- Tells an inductive switch where a gripper jaw stands. The jaw travels 5 mm.
- It lives in a groove in the jaw's underside: 10 wide, 5.5 deep, R0.5 along the floor's corners. With the jaw open, X from the gripper's centre, the groove has its full width from X 34 to the jaw's end at X 60.
- An M3 thread in the groove's floor at X 53.5 is reached from below. Its screw has a button head to ISO 7380, 1.65 high.
- The jaw slides on a flat surface level with the groove's mouth.
- Switch: flush M8, fixed at X 45, its face 6.0 below the groove's floor, range 1.5. It lets go when the target's outer edge comes in to X 44.
- The switch must stay covered from fully open up to a point that the user sets anywhere in the stroke.
- Dry and dusty; two per gripper, 1,600 a year.

To let go anywhere in the stroke, the target's edge must be adjustable from X 44 to 49. I give the part a flag and a thin forked tail. The fork slides under one M3 screw and leaves 1 mm to spare at each end of that range.

The flag is 9 long, enough to cover the switch with the jaw fully open even at the outermost setting. It is 5.2 high, so it passes 0.8 above the switch, inside the 1.5 range, and 0.3 above the surface that the jaw slides on.

The tail is only 1.5 thick. It stays 4.5 from the switch and its screw head nearly 3, so neither is sensed.

Width is 9.8 in the 10 groove, which keeps the part straight while it is set. The edges against the groove's floor are chamfered 0.5 to clear the groove's radius.

The switch senses any metal, but only plain steel at its full 1.5. Aluminium it would sense at about 0.4 of that, or 0.6, which is short of the 0.8 gap. So the part is free-cutting steel, milled from flat bar in two set-ups and blackened.

The model, in CadQuery:

```python
"""Switch cam. A flag on a forked tail. Origin at the flag's switching edge, on the face that lies against the groove's floor. X points outward along the jaw, and Z down in the gripper."""

import cadquery as cq

M3_CLEAR = 3.4
CAM_W = 10
CAM_GROOVE_R = 0.5  # keeps the quench from cracking the groove; the cam is chamfered by as much
CAM_T, TAIL_L, FLAG_L, FLAG_H, CAM_GAP = 1.5, 11.5, 9, 5.2, 0.1
FORK_X = 3.5  # from the flag's edge to the screw, with the cam drawn right out

width = CAM_W - 2 * CAM_GAP
cam = (
    cq.Workplane("XZ")
    .polyline([(-FLAG_L, 0), (TAIL_L, 0), (TAIL_L, CAM_T), (0, CAM_T), (0, FLAG_H), (-FLAG_L, FLAG_H)])
    .close()
    .extrude(width / 2, both=True)
    .faces("<Z")
    .edges("|X")
    .chamfer(CAM_GROOVE_R)
)
fork = (
    cq.Workplane("XY")
    .center(TAIL_L, 0)
    .slot2D(2 * (TAIL_L - FORK_X) + M3_CLEAR, M3_CLEAR)
    .extrude(CAM_T)
)

result = cam.cut(fork)
```
